An air hose of 10 and a cable of 7 must cross a greased gear room in a robot's forearm without touching grease or gears; neither may bend tighter than a radius of 30. Take x along the forearm's axis from the wrist, z up. The lines arrive in a fixed steel tube on the axis, 20 outside and 18 inside, that ends at x 276. They leave through a 25 hole in the roof at x 384; a rubber seal fills that hole from z 76 up. The room spans x 195 to 464, y ±68 and z ±70. Gears turn at x 276 (radius 32, beyond y −22), on the axis from x 298 (radius 32), at x 392 (radius 48, beyond y 33), and on the axis again from x 425 (radius 48). The part stands still relative to the room. We make 20 a year.

The lines come out facing the wrist and must go back over the gears, so the way is a closed pipe with a half turn and more bends after it. No mould could release that in one piece. Printed in PA12 powder it needs no tool, and the loose powder shakes out of both ends.

Inside it is 19 × 12: hose and cable lie side by side, 17 wide together. Walls are 3, and 1.9 in the spigot. The centre line bends at 30, but the inside wall of a plain bore would bend at 24, so a taut hose would lie at 29 and a taut cable at 27.5: both are too tight. So the wall on the inside of each bend grows into the bore by 1.3 under the hose and by 2.8 under the cable. That puts both at 30.3 when taut, and at 30 if the wall is printed 0.3 low. It leaves them 10.7 and 9.2 of height. The hose keeps to the −y side and the cable to the +y side, with the step between them at y 2. In the last bend a plain 21 bore through the spigot would cut this wall away from z 60 up, and a taut line would kink over the edge; there the thickened wall is left standing in that bore, up to z 76. The duct runs forward to x 212, up to z 60, back over the gears, and down to z 43 before it rises to the port. Its outside stays 8 from the front wall and 1 under the roof.

A socket of 20.2 takes the steel tube 18 deep, and a shoulder covers the tube's rim so it can't cut the lines. The socket ends 4 before the gear at x 298. A 24.8 spigot enters the roof. Powder printing holds about ±0.3, more than the 0.2 of play in either joint, so a tight socket is reamed to 20.2 and a thick spigot sanded to 24.8. Both joints are set in sealant.

The part in FreeCAD (millimetres):

```python
"""Cable duct. A closed way from the front end of the liner, the steel tube, to the port, the hole in the roof; its socket's shoulder covers the liner's rim."""

import math
import FreeCAD as App
import Part
from FreeCAD import Vector

X, Y, Z = Vector(1, 0, 0), Vector(0, 1, 0), Vector(0, 0, 1)

PLAY = 0.1
FOREARM = 1080
ELBOW_SEAM = -119
LINER_D = 20
LINER_X = (276, FOREARM + ELBOW_SEAM + 4)
DUCT_R, DUCT_BORE, DUCT_WALL, DUCT_SOCKET, DUCT_TOP = 30, (19, 12), 3, (264, 294), 76
BOX_PORT = (384, 0)
BOX_PORT_D = 25
DUCT_LINES, DUCT_STEP, PRINT = (10, 7), 2, 0.3  # hose on the -y side and cable on the +y side, the y between them, the error of powder printing
DUCT_WAY = [(212, 0), (212, 2 * DUCT_R), (296, 2 * DUCT_R), (342, 43), (BOX_PORT[0], 43)]  # its corners, over the gears at x 276 and 298


def outline(points):
    """A face through corners (point, radius)."""
    edges, turns = [], []
    for (before, _), (here, radius), (after, _) in zip([points[-1], *points], points, [*points[1:], points[0]]):
        back, on = (before - here).normalize(), (after - here).normalize()
        half = back.getAngle(on) / 2
        reach = radius / math.tan(half)
        middle = here + (back + on).normalize() * (radius / math.sin(half) - radius)
        turns.append((here + back * reach, middle, here + on * reach))
    for (start, middle, end), following in zip(turns, [*turns[1:], turns[0]]):
        if (end - start).Length > 1e-6:
            edges.append(Part.Arc(start, middle, end).toShape())
        if (following[0] - end).Length > 1e-6:
            edges.append(Part.LineSegment(end, following[0]).toShape())
    return Part.Face(Part.Wire(edges))


def ribbon(path, width, radius):
    """A band about a path whose corners have this radius."""
    points, edges = [Vector(x, y, 0) for x, y in path], []
    lefts = [Z.cross(b - a).normalize() for a, b in zip(points, points[1:])]
    for half in (-width / 2, width / 2):
        side = []
        for p, a, b in zip(points, [lefts[0], *lefts], [*lefts, lefts[-1]]):
            turn = a.cross(b).z
            bend = radius - half * math.copysign(1, turn) if abs(turn) > 1e-6 else 0
            side.append((p + (a + b) * (half / (1 + a.dot(b))), bend))
        edges.append(side)
    return edges[0] + edges[1][::-1]


def prism(width, points):
    """An outline in x and z, extruded to this width about y = 0."""
    face = outline(points)
    face.rotate(Vector(0, 0, 0), X, 90)
    face.translate(Vector(0, -width / 2, 0))
    return face.extrude(Y * width)


(width, height), (start, mouth), under = DUCT_BORE, DUCT_SOCKET, 2 * DUCT_R + DUCT_BORE[1] / 2 + DUCT_WALL
path = [(start + 4, 0), *DUCT_WAY, (BOX_PORT[0], DUCT_TOP)]
(front, _), _, (over, high), (down, low), _ = DUCT_WAY
ease = DUCT_R * math.tan(math.atan2(high - low, down - over) / 2)
bends = [(front + DUCT_R, DUCT_R), (over - ease, high - DUCT_R), (down + ease, low + DUCT_R), (BOX_PORT[0] - DUCT_R, low + DUCT_R)]  # their centres

# less a thicker wall inside each bend, on which a taut line still bends at DUCT_R
bore = prism(width, ribbon(path, height, DUCT_R))
bore = bore.cut(Part.makeBox(40, 40, DUCT_TOP - under + 2, Vector(BOX_PORT[0] - 20, -20, under - 2)))
bore = bore.fuse(Part.makeCylinder(BOX_PORT_D / 2 - 2, 16, Vector(*BOX_PORT, DUCT_TOP - 16), Z)).removeSplitter()
for way, d in zip((-Y, Y), DUCT_LINES):
    for x, z in bends:
        bore = bore.cut(Part.makeCylinder(DUCT_R + PRINT - d / 2, BOX_PORT_D, Vector(x, DUCT_STEP, z), way))

duct = prism(width + 2 * DUCT_WALL, ribbon(path, height + 2 * DUCT_WALL, DUCT_R))
duct = duct.fuse(Part.makeCylinder((LINER_D + 2 * DUCT_WALL + 3) / 2, mouth - start, Vector(start, 0, 0), X))
duct = duct.fuse(Part.makeCylinder((BOX_PORT_D + 5) / 2, 16, Vector(*BOX_PORT, under - 16), Z)).removeSplitter()
duct = duct.cut(Part.makeBox(40, 40, DUCT_TOP - under, Vector(BOX_PORT[0] - 20, -20, under)))
duct = duct.fuse(Part.makeCylinder(BOX_PORT_D / 2 - PLAY, DUCT_TOP - under + 2, Vector(*BOX_PORT, under - 2), Z)).removeSplitter()
duct = duct.cut(bore)
duct = duct.cut(Part.makeCylinder(LINER_D / 2 - 1, mouth - start - DUCT_WALL, Vector(mouth, 0, 0), -X))
duct = duct.cut(Part.makeCylinder(LINER_D / 2 + PLAY, mouth - LINER_X[0], Vector(mouth, 0, 0), -X))
duct = duct.cut(Part.makeCone(LINER_D / 2 + 1.5, LINER_D / 2, 1.5, Vector(mouth, 0, 0), -X))

result = duct.removeSplitter()
Part.show(result)
```
